The shaft brings a servo's torque out through its case to a push-on arm. It runs wet and dusty outside, greased inside. Distances are down from its outer tip, in mm.

- Arm: standard 25-tooth spline, 5.9 across, held by an M3 screw from above. The spline may reach down to 5.0.
- Rubber ring, 5 bore × 1 cord, at 5.65, in a seat of Ø6.6; the shaft turns in it.
- Hardened gear wheel round the shaft from 6.4 down. Its bore can be made to suit, but from 6.4 to 9.4 it carries a bearing and must not be stretched.
- An angle sensor's shaft ends at 18.3, on the same axis.
- Loads: 1.42 N·m and 76 N sideways at the tip, plus pulls on the arm. No rocking between shaft and wheel.
- Build rate 100,000 a year.

Water reaches the seal's running face, so the shaft is stainless 304. It is cold headed with its hexagon, which suits the volume and wastes little steel.

The Ø5 shank lies under the spline's 5.36 root, so the hob that cuts the 25 teeth runs out freely, and the seal gets a plain ground surface. Two features join shaft and wheel. A hexagon 4.3 across flats and 5.5 long keys the torque. The ground shank, pressed in above it, resists a pull and removes the hexagon's play. The press starts at 9.7, below the bearing.

Bending there is 76 × 9.7 = 737 N·mm, or 60 MPa on Ø5. The M3 thread is 5.5 deep and reaches into the shank, where torsion is about 66 MPa. The hexagon sees most, 1,420 / (0.188 × 4.3³) = 95 MPa in shear, which 304 bears even when soft. At 17.8 long, the shaft ends 0.5 short of the sensor's shaft.

CAD program (OpenSCAD, mm):

```openscad
/*
Output shaft. It stands on its hexagon end at z = 0, with its outer tip at z = 17.8.

UPPER_Z, SEAL_Z, SPLINE_Z, HEX_Z and SPLINE_TOP are heights above the bottom of the servo's case.
*/

$fn = 96;
eps = 0.01;

LEAD_IN = 0.3;
SHAFT_SEAL_ROOM = 1.3;
SPLINE_TEETH = 25;
SPLINE_D = 5.9;
SPLINE_ROOT = 5.36;
SPLINE_LAND = 0.08;
SPLINE_TOP = 33.3;
SPLINE_CHAMFER = 0.6;
HORN_THREAD = 3;
HORN_PITCH = 0.5;
THREAD_DEPTH = 5.5;
THREAD_DRILL_DEPTH = 7;
THREAD_MOUTH = 3.7;
BEARING_W = 3;
UPPER_Z = 24;
SEAL_Z = UPPER_Z + BEARING_W;
SPLINE_Z = SEAL_Z + SHAFT_SEAL_ROOM;
SHANK_D = 5;
HEX_AF = 4.3;
HEX_Z = 15.5;
HEX_L = 5.5;

function polar(radius, degrees) = [radius * cos(degrees), radius * sin(degrees)];

function drill_point(d) = d / 2 / tan(118 / 2);

// The 25 round-bottomed grooves of the servo spline.
module spline_gaps() {
    tip = SPLINE_D / 2 + 0.01;
    half = 180 / SPLINE_TEETH - SPLINE_LAND / SPLINE_D * 180 / PI;
    root = SPLINE_ROOT / 2;
    edge = polar(tip, half);
    depth = edge.x - root;
    r = (edge.y * edge.y + depth * depth) / (2 * depth);
    sweep = atan2(edge.y, r - depth);
    steps = 16;
    groove = [for (i = [0:steps]) [root + r, 0] + polar(r, 180 - sweep + 2 * sweep * i / steps)];

    for (i = [0:SPLINE_TEETH - 1])
        rotate(i * 360 / SPLINE_TEETH)
            polygon(concat(groove, [[tip + 0.3, 0]]));
}

SHAFT_L = SPLINE_TOP - HEX_Z;
SHAFT_NECK = SPLINE_Z - HEX_Z;
SHAFT_OUTLINE = [
    [SHANK_D / 2 - LEAD_IN, 0],
    [SHANK_D / 2, LEAD_IN],
    [SHANK_D / 2, SHAFT_NECK],
    [SPLINE_D / 2, SHAFT_NECK],
    [SPLINE_D / 2, SHAFT_L - SPLINE_CHAMFER],
    [SPLINE_D / 2 - SPLINE_CHAMFER, SHAFT_L]
];

core = (HORN_THREAD - HORN_PITCH) / 2;
thread = HORN_THREAD / 2;
mouth = THREAD_MOUTH / 2;

// Radius and depth below the outer tip.
hole = [
    [mouth, 0],
    [thread, mouth - thread],
    [thread, THREAD_DEPTH],
    [core, THREAD_DEPTH],
    [core, THREAD_DRILL_DEPTH],
    [0, THREAD_DRILL_DEPTH + drill_point(2 * core)]
];

module shaft() {
    difference() {
        rotate_extrude()
            polygon(concat([[0, 0]], SHAFT_OUTLINE, [for (p = hole) [p.x, SHAFT_L - p.y]]));

        translate([0, 0, SHAFT_NECK - eps])
            linear_extrude(SHAFT_L)
                spline_gaps();

        translate([0, 0, -eps])
            linear_extrude(HEX_L + eps)
                difference() {
                    circle(d = SPLINE_D);
                    circle(r = HEX_AF / 2 / cos(30), $fn = 6);
                }
    }
}

shaft();
```
